The inner face of a foamed refrigerator door needs a panel. It lies in a recess of the plastic frame that also carries the door's gasket.

The recess is 368 wide, 475.5 high and 1.5 deep, and a ledge 8 mm wide runs round it at the back. The gasket's foot, seated flush with the frame, reaches 7 mm inward over the recess and has to lie flat there.

The panel is put in before the foam sets, is clamped by the foaming fixture, and must bond to the foam. After that it carries no load beyond a knock from a pan. It faces air at 2 to 8 °C, splashes of food and daily wiping, and heat shouldn't travel along it to the door's edges. Yearly quantity is 6,000.

A metal panel would carry heat to the door's edges, so this one is ABS, which bonds to the foam and wipes clean. A pale colour shows dirt.

It stays flat. Moulded ribs or a raised centre would need a forming tool, and the foam already gives the stiffness. A flat blank can be cut from 1.5 mm sheet on a steel-rule die, which suits 6,000 a year.

The thickness fills the recess, so the gasket's foot crosses the joint without a step. At 367.4 x 474.9 mm the blank has 0.3 mm of play at each side, and it drops in even when the frame is slightly off size. The corners have a 2 mm radius. The gasket covers the whole seam.

The part in CadQuery (millimetres):

```python
"""Door liner."""

import cadquery as cq

DOOR_W, DOOR_H = 416, 523.5
DOOR_REAR = -14.5
GASKET_T = 13
GASKET_IN = 5
DOOR_SHEET, REBATE = -DOOR_REAR - GASKET_T, 19  # the liner lies in the retainer's rebate
FRAME_W, FRAME_H = DOOR_W - 2 * GASKET_IN, DOOR_H - 2 * GASKET_IN

liner = (
    cq.Workplane("XY")
    .rect(FRAME_W - 2 * REBATE - 0.6, FRAME_H - 2 * REBATE - 0.6)
    .extrude(DOOR_SHEET)
    .edges("|Z")
    .fillet(2)
)

result = liner
```
